The fan at the rear of a motor needs a cover that guards it and turns its air forward along the finned frame. Zero is the cover's open edge; plus runs to the rear.

The frame's barrel, radius 58, reaches 4 mm into the opening. Its fins, up to radius 68.5, slope away from 2 mm in front of the edge. Lugs at radius 68.8 take four M4 screws at 15.5, 90° apart. They are turned 6° clockwise from top, bottom and sides, seen from the fan end. The fan is 118 across, its blades run from 35 to 62, and it draws air from behind. The shaft ends at 50.

A 12 mm test finger must not reach the fan. The room ends at 110, and is 165 wide. Expect hosing and knocks. Quantity: 50,000 a year.

A plain cup does this job, and at this volume it is a pressing. I use 1 mm DC01 steel, painted: it takes knocks and draws well.

The outside is 140 mm, so the 138 mm inside just passes over the lugs and lies level with the fins' tips. The air then has to leave between the fins. The cup is 79 mm deep, which puts the rear wall 16 mm behind the blades and gives the air room to enter. The blank is about 1.8 times the cup's diameter, within reach of one draw, and the 13 mm corner radius helps the sheet flow.

The grille has 81 square holes of 7 mm, on a 10 mm pitch. They open 39 cm² and stop the finger. At the front, the ring between cover and barrel is 11 mm high, which stops it too.

All holes are pierced after drawing, so they stay true. Those for the screws are 5 mm, to allow for scatter.

CAD program (CadQuery, mm):

```python
"""Cowl."""

import cadquery as cq
from math import hypot

COWL_AT, COWL_L, COWL_D, COWL_T, COWL_CORNER = 150, 79, 140, 1, 13
COWL_SCREW_AT = 165.5
COWL_SCREW_TURN = -6
COWL_HOLE = 5
GRILLE_HOLE, GRILLE_CORNER, GRILLE_PITCH, GRILLE_R = 7, 1, 10, 55

GRILLE = [
    (i * GRILLE_PITCH, j * GRILLE_PITCH)
    for i in range(-5, 6)
    for j in range(-5, 6)
    if hypot(i, j) * GRILLE_PITCH + GRILLE_HOLE * 0.7 < GRILLE_R
]


def cup(inset):
    """The cowl's outside, or with an inset its inside, as a solid."""
    return (
        cq.Workplane("XY")
        .circle(COWL_D / 2 - inset)
        .extrude(COWL_L - inset)
        .faces(">Z")
        .edges()
        .fillet(COWL_CORNER - inset)
    )


# air inlet
grille = (
    cq.Workplane("XY", origin=(0, 0, COWL_L - COWL_T))
    .pushPoints(GRILLE)
    .rect(GRILLE_HOLE, GRILLE_HOLE)
    .extrude(COWL_T)
    .edges("|Z")
    .fillet(GRILLE_CORNER)
)

cowl = cup(0).cut(cup(COWL_T)).cut(grille)

# each bore makes two opposite screw holes
bore = (
    cq.Workplane("YZ", origin=(0, 0, COWL_SCREW_AT - COWL_AT))
    .circle(COWL_HOLE / 2)
    .extrude(COWL_D, both=True)
)
for a in (0, 90):
    cowl = cowl.cut(bore.rotate((0, 0, 0), (0, 0, 1), a + COWL_SCREW_TURN))

result = cowl
```
